Positions run along the worm's axis from the point nearest the camshaft, plus towards the fitter. The worm, the circlip and the seal go in from the plus end, the sleeve from the minus end.

- Gear: 20 teeth, module 2.75, 30° flanks, axis 40 mm away, hollowed to 11 mm from yours.
- Housing: 30 mm bore to an iron shoulder at -20, then a 13 mm bore to -28.
- Sleeve: splined hole from -28 to -56, 14 gaps, 10.4 to 13.1 mm in diameter; it slides 14 mm outward and turns the worm with about 9 N m.
- Circlip at 23.5 to 24.7, then a 14 x 30 x 7 shaft seal.
- A fitter's 5/16 in spanner; the housing ends near 37.

The gear pushes with up to 103 kN towards the shoulder, and must never turn the worm back. Counterclockwise, seen by the fitter, drives the gear's near side towards plus. Greased; 60,000 a year.

Not being driven back settles the thread: a single start with 8.64 mm lead on a 25 mm pitch diameter has a lead angle of 6.3°, just under the friction angle of 6.6° at a coefficient of 0.1. That margin is thin, but rubbing at the shoulder and the crests adds to it. The direction asked makes the thread left-handed.

The thread's crests are 29.92 mm across and bear on the 30 mm bore, which takes the 59 kN that the flanks push sideways. The root is 21.2 mm, with 1.5 mm radii against cracking.

A 12.92 mm nose runs in the 13 mm bore. The splines beyond it are 12.8 mm over their tips, so they pass through, and a chamfer leads the sleeve on. At the 9 mm neck, 9 N m gives 63 MPa.

A collar ends 0.2 mm short of the circlip, a 14 mm tail runs in the seal, and a 7.9 mm square takes the spanner.

42CrMo4 is turned, chased, hobbed at the splines, hardened, then ground on crests and journals.

The part in CadQuery (millimetres):

```python
"""Worm. Its z is the brief's axis: 0 at the point nearest the camshaft, plus towards the fitter."""

from math import acos, cos, degrees, pi, radians, sin, tan
import cadquery as cq

PLAY = 0.08
WORM_BORE = 30
SHOULDER_X = -20
NOSE_BORE = 13
FLOOR_X = -28
SNAP_X = 23.5
MODULE = 2.75
PRESSURE_ANGLE = 30
WORM_ROOT_D = 21.2
CREST = 1.3
WORM_FILLET = 1.5
WORM_D, WORM_LEAD = WORM_BORE - PLAY, pi * MODULE  # the crests bear on the bore, behind the mesh
WORM_GAP = WORM_LEAD - CREST - (WORM_D - WORM_ROOT_D) * tan(radians(PRESSURE_ANGLE))  # at the thread's root
THREAD_END, COLLAR_X, COLLAR_END, TAIL_D, TAIL_END = 9.5, 17.5, SNAP_X - 0.2, 14, 33
DRIVE_MODULE, DRIVE_TEETH, DRIVE_ANGLE, DRIVE_FROM, DRIVE_TO, NECK_D = 0.8, 14, 25, -55.5, -37.5, 9
DRIVE_D = DRIVE_MODULE * (DRIVE_TEETH + 2)
DRIVE_CHAMFER = 1.5
WORM_END, SQUARE = 40.5, 7.9  # 5/16 in spanner


def polar(r, angle):
    return (r * cos(radians(angle)), r * sin(radians(angle)))


def turned(points):
    """A body of revolution about z from (radius, z) corners."""
    return cq.Workplane("XZ").polyline(points).close().revolve(360, (0, 0), (0, 1))


def bar(d, z0, z1):
    """A cylinder along z."""
    return cq.Workplane("XY", origin=(0, 0, z0)).circle(d / 2).extrude(z1 - z0)


def toothed(at, teeth, tooth):
    """An outline with equal teeth on a workplane; tooth: its arcs, each by three (radius, angle) points."""
    wheel = at.moveTo(*polar(*tooth[0][0]))
    for k in range(teeth):
        for _, middle, end in tooth:
            wheel = wheel.threePointArc(*[polar(r, a + k * 360 / teeth) for r, a in (middle, end)])
    return wheel.close()


def involute(at, pitch_d, teeth, extra, root, tip):
    """An outline with involute teeth, the first on +x; extra: their thickness over half a pitch."""
    base = pitch_d / 2 * cos(radians(DRIVE_ANGLE))
    roll = lambda r: tan(a := acos(min(base / r, 1))) - a
    down = [(r, degrees(pi / 2 / teeth + extra / pitch_d + roll(pitch_d / 2) - roll(r))) for r in (tip, pitch_d / 2, root)]
    up = [(r, -a) for r, a in down[::-1]]
    return toothed(at, teeth, [up, [up[2], (tip, 0), down[0]], down, [down[2], (root, 180 / teeth), (root, 360 / teeth + up[0][1])]])


nose, collar, core, tail = (NOSE_BORE - PLAY) / 2, WORM_D / 2, WORM_ROOT_D / 2 - 0.2, TAIL_D / 2
top = WORM_GAP / 2 + ((WORM_D - WORM_ROOT_D) / 2 + 0.5) * tan(radians(PRESSURE_ANGLE))
section = (
    cq.Sketch()
    .polygon([
        (WORM_D / 2 + 0.5, -top),
        (WORM_D / 2 + 0.5, top),
        (WORM_ROOT_D / 2, WORM_GAP / 2),
        (WORM_ROOT_D / 2, -WORM_GAP / 2),
        (WORM_D / 2 + 0.5, -top),
    ])
    .vertices("<X")
    .fillet(WORM_FILLET)
)
helix = cq.Wire.makeHelix(WORM_LEAD, WORM_LEAD, WORM_D / 2, lefthand=True)
groove = cq.Workplane("XZ").placeSketch(section).sweep(helix, isFrenet=True)

worm = bar(WORM_D, SHOULDER_X, THREAD_END).rotate((0, 0, 0), (0, 0, 1), 90)
for k in range(-3, 2):
    worm = worm.cut(groove.translate((0, 0, k * WORM_LEAD)))
worm = worm.union(turned([(0, DRIVE_TO), (NECK_D / 2, DRIVE_TO), (NECK_D / 2, FLOOR_X + 0.5), (nose, FLOOR_X + 0.5), (nose, SHOULDER_X), (0, SHOULDER_X)]))
worm = worm.union(turned([(0, THREAD_END), (core, THREAD_END), (core, COLLAR_X), (collar, COLLAR_X), (collar, COLLAR_END), (tail, COLLAR_END), (tail, TAIL_END - 1), (tail - 0.5, TAIL_END), (0, TAIL_END)]))
drive = involute(
    cq.Workplane("XY", origin=(0, 0, DRIVE_FROM)),
    DRIVE_MODULE * DRIVE_TEETH, DRIVE_TEETH, -0.1, DRIVE_MODULE * (DRIVE_TEETH / 2 - 1.25), DRIVE_D / 2,
).extrude(DRIVE_TO - DRIVE_FROM)
worm = worm.union(drive)
worm = worm.cut(turned([(DRIVE_D / 2 - DRIVE_CHAMFER, DRIVE_FROM), (DRIVE_D, DRIVE_FROM), (DRIVE_D, DRIVE_FROM + DRIVE_CHAMFER + DRIVE_D / 2)]))  # leads the sleeve on
worm = worm.union(cq.Workplane("XY", origin=(0, 0, TAIL_END)).rect(SQUARE, SQUARE).extrude(WORM_END - TAIL_END))

result = worm
```
